Beside the chamber door, a vertical cover strip has a recess through which the operator checks that the door's keeper has gone home in its latch. Please design the recess's back and left side. A separate liner forms its top, bottom and right side.

Measure from the strip's front face and left edge, with heights above the floor. The strip's face is cut away from 1085 to 1244 mm high, its left flange from 1083 to 1246 mm. The liner fills the same height, from 2 to 140 mm right of the edge, and ends 175 mm deep. All of it goes in from the front, past a cage post that starts at 141 mm.

The latch block is 7 mm left of the edge. Its opening spans 75 to 135 mm in depth and 1126 to 1170 mm in height. With the door latched, the keeper's end stands in it at 121.6 mm deep, and at 123 mm once the vacuum has drawn the door home. The keeper's near side is 17 mm left of the edge. The part carries no load beyond a hand pushing on it. It is in plain view, indoors. Quantity: 12 a year.

Back and left side are one piece of 2 mm sheet with a single bend, so the corner that the operator looks into has no seam. The left side is 177 mm deep and the back 140 mm wide. The back closes the liner's rear end and passes the cage post with 1 mm to spare. At 163 mm high, the left side fills the gap in the strip's flange, and its outer face continues the strip's edge.

A 36 mm square window in the left side lies wholly within the latch block's opening. It runs from 90 to 126 mm deep. The keeper lies 17 mm beyond it, so it is seen at a slant, from the right. Looked at past the recess's right edge, 138 mm from the left one, the latched keeper's end shows at 121.6 x 138 / 155 = 108 mm, the middle of the window. A keeper 10 mm short shows 9 mm further forward, which is plain. A door that only rests on its seal holds the keeper just 1.6 mm further out, which the eye cannot tell. The window therefore does not prove that the bolt is in; the switches on the latch's cylinder report that.

Nothing loads the part, so ordinary DC01 is enough. It is laser-cut with its window and folded. It is then welded to liner and strip and powder-coated, which covers the welds.

CAD program (OpenSCAD, mm):

```openscad
// Pocket. x = 0 is the chamber's middle, 639 mm left of the strip's left edge;
// y runs back from the strip's front face, z up from the floor.

$fn = 96;

SHEET = 2;
LATCH = [611, 105, 1148];
POCKET_RIGHT = 777;
POCKET_Z = [1085, 1244];
POCKET_DEEP = 177;

left = 639;
right = POCKET_RIGHT + SHEET;
bend = 2 * SHEET;  // outside radius
window = 36;
window_r = 2;

function arc(centre, r, from, to, steps = $fn / 4) =
    [for (i = [0 : steps])
        let (a = from + (to - from) * i / steps)
        centre + r * [cos(a), sin(a)]];

// Section of the bent sheet
module folded() {
    centre = [left + bend, POCKET_DEEP - bend];
    polygon(concat(
        [[right, POCKET_DEEP]],
        arc(centre, bend, 90, 180),
        [[left, 0], [left + SHEET, 0]],
        arc(centre, bend - SHEET, 180, 90),
        [[right, POCKET_DEEP - SHEET]]
    ));
}

module oblong(size, r) {
    offset(r = r)
        square(size - 2 * r, center = true);
}

module pocket() {
    difference() {
        translate([0, 0, POCKET_Z[0] - SHEET])
            linear_extrude(height = POCKET_Z[1] - POCKET_Z[0] + 2 * SHEET)
                folded();

        // the keeper is seen through it
        translate([left - 5, LATCH[1] + 3, LATCH[2]])
            rotate([90, 0, 90])
                linear_extrude(height = 10)
                    oblong(window, window_r);
    }
}

pocket();
```
